- Holds a door-latch cam at both ends of its 90° turn, so that handling or vibration doesn't move it.
- Datum: the cam's axis and the floor of the latch tray, in mm.
- Cam: disc of radius 36, from 4.6 to 7.6 above the floor. Two notches 90° apart are 2.5 deep; each flank reaches the rim 5.4 sideways from the bottom.
- Mount: two posts, 8 high, on a line 41 from the axis. Their facing sides are 61 apart. Slots 1.4 wide run into them, 70.4 from end to end.
- A cover closes the tray 13.1 above the floor.
- The key that turns the cam may need 1.7 N m at most, latching included.
- 100,000 a year; no grease.
- The tray gets wet with ultrapure water and is dried at 60 °C.

A leaf between the two posts, with a nose toward the cam, needs no fastener: the slots hold its ends and the cover keeps it in. Injection-moulded acetal is springy and slides on the cam without grease.

The leaf is 70 long, 1.2 thick and 12.8 high, which nearly fills the tray and keeps it upright. The nose reaches to 33 from the cam's axis. Its tip is 1 wide and rests on a notch's flanks, 0.2 short of the bottom. The leaf is therefore bent by 0.7 in a notch and by 3 on the rim.

The slots hold the ends somewhere between free and clamped. Clamped is the worst case: 12 x 1.2 x 3 / 61² = 1.2% strain, and about 13 N at 2.8 GPa. At the notch's crest, where the slope is about 0.57, that costs 13 x 36 x 0.57 = 267 N mm, or 0.27 N m before friction. Most of the key's 1.7 N m is left for the latches.

The nose is hollow behind, so the wall stays 1.2 throughout.

The part in build123d (millimetres):

```python
"""Detent spring.

The origin is the middle of the leaf, 6.55 above the tray's floor. X runs along the leaf,
Y up from the floor, and Z toward the cam, whose axis is at Z = 41.
"""

from build123d import *

PLATE = 3
DOOR_T = 18.6
COVER_T = 2.5
CAM_R = 36
PLAY = 0.3
LEAF_X = -41
LEAF_L = 70
LEAF_T = 1.2
LEAF_PUSH = 0.5
DETENT = 2.5
COVER_Z = DOOR_T - COVER_T


def section(plane, length, *points):
    """A bar of that section, centred on the plane."""
    with BuildPart() as bar:
        with BuildSketch(plane):
            Polygon(*points, align=None)
        extrude(amount=length / 2, both=True)
    return bar.part


def leaf_line():
    """The cam's side of the detent spring."""
    face, nose = LEAF_T / 2, DETENT - CAM_R - LEAF_X + LEAF_PUSH
    foot = nose - face + 0.5
    return [(-LEAF_L / 2, face), (-foot, face), (-0.5, nose), (0.5, nose), (foot, face), (LEAF_L / 2, face)]


line = leaf_line()
foot, back = line[-2][0] - 0.5, -LEAF_T / 2

result = section(Plane.XZ, COVER_Z - PLATE - PLAY, *line, (LEAF_L / 2, back), (foot, back), (0, foot + back), (-foot, back), (-LEAF_L / 2, back))
```
